The car-side half of a left-hand mecanum wheel carries the drive and any side blow from the rollers to the axle. With heights from the wheel's middle plane towards the car, and angles from the middle of one roller pin, anticlockwise as seen from the car, a coupling on the axle offers a hexagon 5.5 mm across flats at 12.1 mm, tapering to 5.25 mm at the plane, and a 7.3 mm collar beyond 12.1 mm. The outer half already grips ten steel pins, 1.5 by 24 mm, every 36 degrees on a 24.3 mm radius, leaning 42 degrees from the axle, with their near ends clockwise as seen from the car; their rollers are 11.4 mm across and 18.6 mm long. It also has 3 mm pegs, 5.5 mm long, at −36 and 180 degrees, and pilots for five 2 mm screws from 0 degrees, all on an 11.5 mm radius. The wheel, 60 mm across, passes 0.028 N m and may stop a 0.45 kg car sliding at 1.85 m/s. Yearly need: 400,000.

Torque is small here; the side blow shapes the part. It enters at the lugs, 30 mm from the axle at the tread, and tries to tip the rim about the boss. A 1 mm floor alone would flex, so five ribs, 0.9 mm thick, run from the boss to the drum. They rise to nearly 9 mm above the middle plane at the boss, where the bending is greatest, and to about 4.5 mm at the drum. They stand 18 degrees from the screws, clear of their heads.

The boss is 9 mm across and 12 mm long, which uses the whole hexagon and leaves about 1.3 mm outside its corners. The socket tapers with the coupling and has 0.1 mm of play.

The pins are already gripped, so these pockets only gather them: 0.08 mm of play and lead-ins of 0.8 mm. They open towards the middle plane, so an ABS moulding needs no slides. The 3.1 mm peg holes are flared and take up the pegs first.

CAD program (build123d, mm):

```python
"""Inner hub LH."""

from functools import cache
from math import cos, radians, sin, tan
from build123d import *

WALL, DRAFT, RIB_DRAFT = 1.3, 1, 0.6
RUN = 0.2  # play of a moulded bearing, on the diameter
CUT = Mode.SUBTRACT
CLEAR_2 = 2.3
ROLLERS, ROLLER_ANGLE, ROLLER_CIRCLE = 10, 42, 24.3
SLEEVE_D = 11.4
SLEEVE_LENGTH = 16.6
FLANGE_T = 1
ROLLER_PIN_D, ROLLER_PIN_LENGTH = 1.5, 24
INNER_PIN_SEAT = (0.08, 0.8)
HUB_HALF, PLATE_Z, RIM_Z, HUB_R, BAND_R, BAND_Z = 12, 9.7, 10.9, 24.6, 23.2, 6
RECESS_R, LUG_R, LUG_TIP_R, LUG_TIP_Z = 16.7, 3.2, 28.8, 7.6
LUG_FACE = SLEEVE_LENGTH / 2 + FLANGE_T + RUN
LUG_PLAN = [(19, 0.8), (24.2, 0.8), (28.2, 6), (26.7, 9.7), (23.3, 12), (19, 12)]
HUB_SCREWS = 5
HUB_SCREW_R = 11.5
PEG_D = 3
PEG_ANGLES = (36, 180)
FLUTE = [(-4.3, 12.2), (-3.9, 9.8), (-1.4, 9.8), (1.4, 12.2)]  # the side plate dips between two lugs
FLUTE_BACK = [(-5.4, 10.8), (-5.2, 8.5), (-0.7, 8.5), (1.5, 10.8)]
HUB_BOSS_D, HUB_BOSS_H, HEXAGON, HUB_FLOOR = 9, 12, 5.5, 1  # the halves' floors are screwed back to back
HUB_RIB_T, HUB_RIB_TOP, HUB_RIB_ANGLE = 0.9, (9, 4), 18  # a rib beside each screw, its top at the boss and at the drum


def polar(length, angle):
    return Vector(length * cos(radians(angle)), length * sin(radians(angle)))


def roller_plane(hand=1):
    return Plane((ROLLER_CIRCLE, 0, 0), (1, 0, 0), (0, hand * sin(radians(ROLLER_ANGLE)), cos(radians(ROLLER_ANGLE))))


def lean(height, draft=DRAFT):
    return abs(height) * tan(radians(draft))


def drafted(sketch, root, tip, draft=DRAFT, mode=Mode.ADD):
    """A sketch extruded from height root to height tip, narrowing by the draft."""
    solid = extrude(sketch, abs(tip - root), dir=(0, 0, 1), taper=draft, mode=Mode.PRIVATE)
    add((solid if tip > root else solid.mirror(Plane.XY)).moved(Pos(Z=root)), mode=mode)


def block(x0, x1, y0, y1, root, tip, draft=DRAFT, r=0, mode=Mode.ADD):
    """A drafted block whose sizes hold at its root."""
    with BuildSketch() as plan:
        with Locations(((x0 + x1) / 2, (y0 + y1) / 2)):
            RectangleRounded(abs(x1 - x0), abs(y1 - y0), r) if r else Rectangle(abs(x1 - x0), abs(y1 - y0))
    drafted(plan.sketch, root, tip, draft, mode)


def rib(x0, x1, y0, y1, root, tip, draft=RIB_DRAFT, mode=Mode.ADD):
    """A drafted rib whose sizes hold at its tip."""
    more = lean(tip - root, draft)
    block(x0 - more, x1 + more, y0 - more, y1 + more, root, tip, draft, mode=mode)


def post(d, root, tip, draft=RIB_DRAFT, mode=Mode.ADD):
    """A round boss or core pin, d across at its tip."""
    with BuildSketch() as plan:
        Circle(d / 2 + lean(tip - root, draft))
    drafted(plan.sketch, root, tip, draft, mode)


def bore(d, z0, z1):
    post(d, z0, z1, 0, CUT)


def outline(points, r=0):
    """A closed sketch through points, its corners rounded by r."""
    area = sum(a[0] * b[1] - b[0] * a[1] for a, b in zip(points, [*points[1:], points[0]]))
    with BuildSketch() as sketch:
        Polygon(*(points if area > 0 else points[::-1]), align=None)
        if r:
            fillet(sketch.vertices(), r)
    return sketch.sketch


def turned(points, mode=Mode.ADD):
    """A section of (radius, height) revolved about z."""
    add(revolve(Plane.XZ * outline(points), Axis.Z, mode=Mode.PRIVATE), mode=mode)


def across(points, x0, x1, mode=Mode.ADD):
    """A side view of (y, z) extruded along x."""
    add(extrude(Plane.YZ.offset(x0) * outline(points), x1 - x0, dir=(1, 0, 0), mode=Mode.PRIVATE), mode=mode)


def funnel(d, mouth, way, size):
    """The lead-in of a hole d across, which runs from height mouth up (way 1) or down (-1)."""
    turned([(0, mouth), (d / 2 + size, mouth), (d / 2, mouth + way * size), (0, mouth + way * size)], CUT)


def u_section(r, depth, flare):
    """A round bottom of radius r that opens towards +y, its sides flared."""
    x, y = r * cos(radians(flare)), -r * sin(radians(flare))
    with BuildSketch() as sketch:
        with BuildLine():
            ThreePointArc((-x, y), (0, -r), (x, y))
            Polyline((x, y), (x + lean(depth, flare), y + depth), (-x - lean(depth, flare), y + depth), (-x, y))
        make_face()
    return sketch.sketch


def beyond_hub_face(inset=0, mode=CUT):
    """All that lies outside a hub's domed face, which rolls over into the lugs' tips."""
    far = 2 * LUG_TIP_R
    with BuildSketch(Plane.XZ) as section:
        with BuildLine():
            dome = Line((RECESS_R + 1.5, HUB_HALF - inset), (HUB_R + 1, RIM_Z - inset))
            tip = TangentArc(dome @ 1, (LUG_TIP_R - inset, LUG_TIP_Z), tangent=dome % 1)
            Polyline(tip @ 1, (far, LUG_TIP_Z), (far, far), (RECESS_R + 1.5, far), dome @ 0)
        make_face()
    add(revolve(section.sketch, Axis.Z, mode=Mode.PRIVATE), mode=mode)


def hub_flute(mode=CUT):
    across(FLUTE, RECESS_R - 2, 2 * LUG_TIP_R, mode)


@cache
def hub_rim(play, lead_in):
    """Drum, side plate and ten lugs of a right-hand hub half, from the wheel's middle plane outward."""
    roller = roller_plane()
    with BuildPart() as band:
        turned([(BAND_R + lean(PLATE_Z - BAND_Z), BAND_Z), (HUB_R - lean(PLATE_Z - BAND_Z), BAND_Z), (HUB_R, PLATE_Z), (BAND_R, PLATE_Z)])
        pocket = extrude(roller.offset(LUG_FACE) * u_section(SLEEVE_D / 2 + 2 * RUN, SLEEVE_D, 2), 2 * LUG_FACE, dir=-roller.z_dir, mode=Mode.PRIVATE)
        with PolarLocations(0, ROLLERS):
            add(pocket, mode=CUT)
    with BuildPart() as lug:
        drafted(outline(LUG_PLAN), HUB_HALF, 0)
        fillet([e for e in lug.edges() if e.length > HUB_HALF - 1 and abs(e.center().Z - HUB_HALF / 2) < 1 and e.center().X > BAND_R and e.center().Y > 0], 2.5)
        extrude(roller.offset(LUG_FACE) * Rot(Z=180) * u_section(LUG_R, HUB_HALF + LUG_R, 2), HUB_HALF, dir=roller.z_dir, mode=Mode.INTERSECT)
    with BuildPart() as pin_seat:  # open towards the middle plane, so that the other half traps the pin
        pin_end, r = ROLLER_PIN_LENGTH / 2 + 0.05, (ROLLER_PIN_D + play) / 2
        extrude(roller.offset(pin_end) * u_section(r, 2 * LUG_R, 2), pin_end - LUG_FACE + 0.5, dir=-roller.z_dir)
        loft([roller.offset(LUG_FACE + depth) * u_section(r + lead_in - depth, 2 * LUG_R, 2) for depth in (-0.1, lead_in + 0.1)], ruled=True)
        end_wall = pin_end * sin(radians(ROLLER_ANGLE)) + ROLLER_PIN_D / 2 * cos(radians(ROLLER_ANGLE))
        across([(end_wall - 0.05, HUB_HALF), (end_wall + 0.1, 0), (HUB_R, 0), (HUB_R, HUB_HALF)], 0, LUG_TIP_R, CUT)
    with BuildPart() as rim:
        drum = RECESS_R - lean(HUB_HALF)
        turned([(0, 0), (drum + WALL, 0), (RECESS_R + WALL, HUB_HALF - WALL - 0.1), (BAND_R - 0.5, PLATE_Z), (HUB_R, PLATE_Z), (HUB_R, HUB_HALF),
                (RECESS_R + 0.9, HUB_HALF), (RECESS_R, HUB_HALF - 0.9), (drum, HUB_FLOOR), (0, HUB_FLOOR)])
        add(band.part)
        with PolarLocations(0, ROLLERS):
            across(FLUTE_BACK, RECESS_R + 0.5, BAND_R + 0.3)
            add(lug.part)
            add(pin_seat.part, mode=CUT)
            hub_flute()
        beyond_hub_face()
    return rim.part


hand = -1

high, low = HUB_RIB_TOP
with BuildPart() as ribs:
    with PolarLocations(0, HUB_SCREWS, HUB_RIB_ANGLE):
        rib(HUB_BOSS_D / 2 - 0.5, RECESS_R + 0.3, -HUB_RIB_T / 2, HUB_RIB_T / 2, HUB_FLOOR, high)
    turned([(HUB_BOSS_D / 2 - 1, high), (RECESS_R + 1, low), (RECESS_R + 1, high)], CUT)
with BuildPart() as hub:
    add(hub_rim(*INNER_PIN_SEAT))
    if hand < 0:
        mirror(about=Plane.XZ, mode=Mode.REPLACE)
    post(HUB_BOSS_D, HUB_FLOOR, HUB_BOSS_H)
    add(ribs.part)
    with BuildSketch(mode=Mode.PRIVATE) as socket:
        RegularPolygon((HEXAGON + 0.1) / 2, 6, major_radius=False)
    drafted(socket.sketch, HUB_BOSS_H, 0, RIB_DRAFT, CUT)
    with PolarLocations(HUB_SCREW_R, HUB_SCREWS):
        bore(CLEAR_2, 0, HUB_FLOOR)
    with Locations(*(polar(HUB_SCREW_R, -a) for a in PEG_ANGLES)):
        bore(PEG_D + RUN / 2, 0, HUB_FLOOR)
        funnel(PEG_D + RUN / 2, 0, 1, 0.3)

result = hub.part
```
